A small toothed pulley needs a lower rim to stop its belt walking off, and the rim has to come away when the belt is changed. One in each robot, 300 a year.

The pulley sits on a shaft whose head, Ø15 × 2.5 mm, shows below it, with an M3 thread in its centre. Take the head's lower face as zero. The belt's lower edge runs 2 mm above that, and its back makes a circle of Ø25 round the pulley. It turns at up to 750 rpm in both directions.

Below zero there are 9 mm to a fixed lid, and the fixing has to fit in there too. The belt's side force is small.

The rim must stand out past the belt's back but needn't go further, so I make the cap Ø26, 0.5 mm beyond it all round.

Its rim has to come up close to the belt while the shaft's head is in the way. So the cap is a shallow cup: a recess 1.5 mm deep goes round the head, which brings the rim to 0.5 mm below the belt's edge. The recess is Ø15.1, and that 0.1 mm of play centres the cap on the head, so the single M3 screw only has to hold it.

The floor is 2 mm thick with a 3.4 mm hole. Floor and a button-head screw take under 4 mm of the 9 mm below. It is turned from 6061 bar, recessed, drilled and parted off.

CAD program (CadQuery, mm):

```python
"""Idler cap. It cups the head of the idler's shaft."""

import cadquery as cq

CLEAR = {3: 3.4, 4: 4.5, 5: 5.5, 6: 6.6, 8: 9, 10: 11}
SPACER_PLAY = 0.1
IDLER_HEAD_D = 15
IDLER_CAP_D, IDLER_CAP_T, IDLER_CAP_RECESS = 26, 2, 1.5      # the small pulley's lower flange, which comes off for the belt

result = (
    cq.Workplane("XY", origin=(0, 0, -IDLER_CAP_T))
    .circle(IDLER_CAP_D / 2)
    .extrude(IDLER_CAP_T + IDLER_CAP_RECESS)
    .faces(">Z")
    .workplane()
    .cboreHole(CLEAR[3], IDLER_HEAD_D + SPACER_PLAY, IDLER_CAP_RECESS)
)
```
